A robot's cables rise through a fixed steel tube in the middle of its turning base, and this part keeps them off the steel while they twist and slide with every swing of up to 170° either way. The tube has a 52 mm bore, is 156 mm long and 60 mm across outside, and after this part is fitted it's pushed up through a lip seal for a 60 mm shaft. The cables lie loose, would measure about 19 mm if drawn tight, and run dry among some brass dust; 400 are needed a year.

The cables rub here at every swing, so the surface must be slippery and have no hard edge. Acetal slides well without grease and turns cleanly from hollow bar.

The sleeve is 52.1 mm outside, so it presses into the 52 mm bore with 0.1 mm of interference and needs no screws. A 46 mm bore leaves a wall of 3 mm and plenty of room for a 19 mm bundle to twist loosely.

The two ends of the tube are where cables would chafe. At the bottom the liner stands 2 mm out of the steel. At the top a collar 4 mm thick covers most of the rim and stops the liner from sliding down. The collar is 58 mm across, less than the tube's 60 mm, so it stretches the lip seal no further than the tube does. But a seal's free lip is 1 to 2 mm smaller than its shaft, so it can touch the collar and catch on the steel rim just below. The tube is therefore pushed up into a thin, greased fitting sleeve that is first set in the seal from above and drawn out afterwards. All outer and bore edges have a 1 mm chamfer.

CAD program (CadQuery, mm):

```python
"""Tube liner. Z runs up the tube's axis from the underside of the robot's base; the steel tube reaches from z = 116 to 272."""

import cadquery as cq

TIGHT = 0.05
BASE_CEILING = 122
TUBE_D = 60
TUBE_BORE = 52
TURRET_ROOF = 270

TUBE_TOP = TURRET_ROOF + 2
TUBE_START = BASE_CEILING - 6
LINER_START = TUBE_START - 2
LINER_LEAD = 1

# keeps the harness off the steel
tube_liner = (
    cq.Workplane("XY", origin=(0, 0, LINER_START))
    .circle(TUBE_BORE / 2 + TIGHT)
    .extrude(TUBE_TOP - LINER_START)
    .faces(">Z")
    .workplane()
    .circle((TUBE_D - 2) / 2)
    .extrude(4)
    .faces(">Z")
    .workplane()
    .hole(TUBE_BORE - 6)
)

# square edges broken: the collar's rim, both ends of the bore and the foot
tube_liner = (
    tube_liner.edges("%CIRCLE")
    .edges(cq.selectors.RadiusNthSelector(-1))
    .chamfer(LINER_LEAD)
    .faces(">Z")
    .edges(cq.selectors.RadiusNthSelector(0))
    .chamfer(LINER_LEAD)
    .faces("<Z")
    .edges()
    .chamfer(LINER_LEAD)
)

result = tube_liner
```
